When the user lets go of a winch's crank, this piece must catch the pinion and hold it; thrown over by a thumb, it must leave the pinion free.

View from the crank side, origin at the pivot, x toward the drum, y up. The pivot is a 9.5 mm steel seat with 5.26 mm of length for the piece.
- Pinion: centre at x 27.2, y −23.6; 10 teeth, module 3, 36.8 mm tip diameter, case hardened. The load turns it anticlockwise with 30 N m.
- A 4 mm peg at 15 mm radius, 49° above x, carries the return spring's plate. The spring gives about 142 N mm toward the pinion, and reverses past 38° of throw. Full throw is 60° anticlockwise.
- The frame's sides reach about 9 mm above the pivot.

Thumb force: 10 N at most. Wet, sandy, greased. 50,000 a year.

Holding must not depend on the spring. The tooth's end is undercut: the line of thrust passes just inside the pivot, so the load draws the tooth deeper, until its underside lies on the next pinion tooth. The thrust acts about 14 mm from the pinion's centre, so 30 N m gives 2.1 kN. On the 9.5 mm pivot that is 46 MPa.

The piece is blanked from 4.76 mm C45 plate, which leaves 0.5 mm of float on its seat. It is hardened, because the tooth strikes a case-hardened pinion on every click, and then zinc plated. Straight after plating it is baked at about 200 °C, to drive out hydrogen that could crack the hard steel. The pivot hole is 9.7 mm. The peg's 4.1 mm hole is narrower than the plate is thick, so it is drilled. Both keep more than one thickness of metal around them.

The thumb lever rises 41 mm above the pivot, clear of the frame. There the spring's 142 N mm is about 3.5 N, once the pinion is wound forward to free the undercut.

The part in OpenSCAD (millimetres):

```openscad
// Pawl. Thumb lever, lower horn, and one tooth that holds the pinion; thrown over centre, it frees the drum. It has no reverse lock.

$fn = 96;

PAWL_T = 4.76;
PAWL = [[20.1, -11, 0.6], [23, -1, 5], [17, 19, 8], [0, 19, 6], [-6, 41, 4], [-15, 39.5, 4], [-18, 21, 10], [-25, -13, 6],
        [-21.5, -20.5, 2.5], [-10, -11.8, 6]];
PEG = polar(15, 49);
PEG_D = 4;
PIVOT_D = 9.5;
PIVOT_PLAY = 0.2;
PAWL_HOLES = [[[0, 0], PIVOT_D + PIVOT_PLAY], [PEG, PEG_D + 0.1]];

function polar(r, angle) = [r * cos(angle), r * sin(angle)];

function xy(c) = [c[0], c[1]];
function unit(v) = v / norm(v);

// Arc points that round corner p, between its neighbours a and b.
function fillet(a, p, b, radius) =
    let (
        u = unit(a - p),
        v = unit(b - p),
        half = acos(u * v) / 2,
        bisector = unit(u + v),
        centre = p + bisector * radius / sin(half),
        middle = atan2(-bisector[1], -bisector[0]),
        turn = sign(v[0] * u[1] - u[0] * v[1]),
        sweep = turn * (180 - 2 * half),
        steps = max(2, ceil($fn * abs(sweep) / 360))
    )
    [for (i = [0 : steps]) centre + polar(radius, middle + sweep * (i / steps - 0.5))];

// A face from [x, y, radius] corners.
module outline(corners) {
    n = len(corners);
    polygon([
        for (i = [0 : n - 1])
            each fillet(xy(corners[(i + n - 1) % n]), xy(corners[i]), xy(corners[(i + 1) % n]), corners[i][2])
    ]);
}

module pawl() {
    linear_extrude(PAWL_T)
        difference() {
            outline(PAWL);
            for (hole = PAWL_HOLES)
                translate(hole[0])
                    circle(d = hole[1]);
        }
}

pawl();
```
